A small motor runs its 2.015 mm steel shaft at 3,900 rpm in two identical bearings, which nobody can oil later. One is pressed from inside into a 5.5 mm hole in a 1 mm steel wall and must stand out beyond it to centre the motor in a 5.6 mm hole of a 1.2 mm gearbox plate. The other goes into a 5.45 mm hole, 2.1 mm long, in a nylon cap, with a bed 0.4 mm deep, 7.2 mm across and 6.2 mm between two flats. Each also backs a 4 mm thrust washer. The radial load is about 1 N running and 5 N in a jam, and 200,000 bearings are needed a year.

With no later oiling, I choose sintered bronze filled with oil. The pressure is about 1 / (2 × 2.2) = 0.23 MPa and the surface speed 0.41 m/s. Their product, about 0.1 MPa m/s, is light duty for this material.

The body is 5.53 mm across, 0.03 mm tight in the steel wall and 0.08 mm in the softer nylon. It is 2 mm long: 1 mm fills the wall and 1 mm stands out into the gearbox plate, with 0.07 mm of play there. The same length fits the cap's hole.

The 7 mm flange, 0.6 mm thick, stops the bush at the right depth and gives the washer its face. Two flats, 6 mm apart, key it in the cap's bed, because nylon may relax and lose its grip. The steel wall ignores them, so one bush serves both places.

The bore is 2.045 mm, 0.03 mm over the shaft, and a mandrel keeps that size during pressing. All edges and flats run along the axis of pressing or are simple chamfers.

CAD program (CadQuery, mm):

```python
"""Motor bush."""

import cadquery as cq

PRESS = 0.03  # a shaft over its hole
LIGHT_PRESS = 0.015  # the rotor shaft over the thin hubs that it carries
RUN = 0.03  # a journal under its bush
EDGE = 0.15  # lead-in on small round pieces
BUSH_FLANGE_T = 0.6
BUSH_CHAMFER = 0.25
ROTOR_BORE = 2  # of pinion and commutator
ROTOR_SHAFT_D = ROTOR_BORE + LIGHT_PRESS

bore = ROTOR_SHAFT_D + RUN
seat = 5.5
length = 2
flange = 7
flats = 6  # the flats key it in the nylon cap

bore_r, body_r, flange_r = bore / 2, (seat + PRESS) / 2, flange / 2
result = (
    cq.Workplane("XZ")
    .polyline([
        (bore_r + EDGE, -BUSH_FLANGE_T), (flange_r, -BUSH_FLANGE_T), (flange_r, 0), (body_r, 0),
        (body_r, length - BUSH_CHAMFER), (body_r - BUSH_CHAMFER, length), (bore_r + BUSH_CHAMFER, length),
        (bore_r, length - BUSH_CHAMFER), (bore_r, EDGE - BUSH_FLANGE_T)])
    .close()
    .revolve(360, (0, 0, 0), (0, 1, 0))
    .intersect(cq.Workplane("XY").box(flange + 1, flats, 4 * length))
)
```
